- Guides one of two rods on which a cart's sprung bumper bar slides, and ends its stroke.
- Sits in a 30 x 30 x 2 mm square tube, in a 20 mm reamed hole through both walls.
- The rod is stainless steel, 13.8 mm in diameter. Its 18 mm collar stands 27 mm in front of the tube at rest and must be stopped after 24 mm.
- The rods are 450 mm apart in a level plane, fixed square to the bar. When only one end of the bar is hit, that end must go in by about 20 mm while the other stays out.
- The bar must not droop.
- Load at the stop: up to 600 N on one bush, when the drives push at their peak.
- Dust, no lubrication. 120 a year.

A round bore would jam as soon as one end of the bar moved alone. With 20 mm over 450 the rods tilt 2.5°, which is 1.5 mm across a bush 33 mm long. So the bore is oval and lies flat: 14 mm high, to keep the bar level, but 17 mm wide, 1.6 mm of room on each side of the rod. A 5 mm land at the front is only 14.8 mm wide; it locates the rod and still allows for the spacing that grows by 0.4 mm as the bar tilts.

The flange is 3 mm thick, which turns the collar's 27 mm into a 24 mm stroke. With the bar straight, about 78 mm² of it meets the collar, and even 600 N would give only 8 MPa. But the full 600 N comes on one bush when one end is hit. With the other end still out, the collar's edge would land after 23.5 mm, at a tilt of 3°. That takes 1.7 mm across the bush and 0.6 mm for the spacing, 2.3 mm in all, and the bore has only 0.5 mm at the land and 1.6 mm behind it, 2.1 mm. So as drawn the rods bind on the sides of their bores at about 21 mm, before the flange can end the stroke. The oval behind the land must be 18 mm wide, which gives 2.6 mm and leaves 1 mm of wall at each side. Then the collar lands on its edge. Sunk in by 0.08 mm, it bears on a strip 1.5 mm wide, about 10 mm²: some 60 MPa, close to acetal's yield point. So a push at the drives' peak can mark the flange at one side, by less than 0.1 mm, but the flange still ends the stroke.

Acetal runs dry on stainless steel. The bush is turned, 0.08 mm over size to press into both tube walls, and the ovals are milled afterwards.

CAD program (CadQuery, mm):

```python
"""Bumper bush. Pressed into the square tube; its flange ends the stroke. z = 0 is the flange's front face, 3 mm in front of the tube; z runs back into the tube, and x lies level. The bore is oval, lying flat, and more so behind a short land, so that one end of the bar can yield alone."""

import cadquery as cq

PROFILE = 30
ROD_D = 14
BUSH_D, BUSH_FLANGE_D, BUSH_FLANGE, BUSH_LAND, BUSH_LAND_OVAL, BUSH_OVAL = 20, 26, 3, 5, 14.8, 17
BUSH_L = BUSH_FLANGE + PROFILE
PRESS = 0.04


BUSH_PROFILE = [(ROD_D / 2 + 0.5, 0), (BUSH_FLANGE_D / 2, 0), (BUSH_FLANGE_D / 2, BUSH_FLANGE), (BUSH_D / 2 + PRESS, BUSH_FLANGE),
                (BUSH_D / 2 + PRESS, BUSH_L - 0.5), (BUSH_D / 2 + PRESS - 0.5, BUSH_L), (ROD_D / 2, BUSH_L), (ROD_D / 2, 0.5)]

part = cq.Workplane("XZ").polyline(BUSH_PROFILE).close().revolve(360, (0, 0, 0), (0, 1, 0))
for z, length in ((0, BUSH_LAND_OVAL), (BUSH_LAND, BUSH_OVAL)):
    part = part.cut(cq.Workplane("XY").workplane(offset=z).slot2D(length, ROD_D).extrude(BUSH_L))

result = part
```
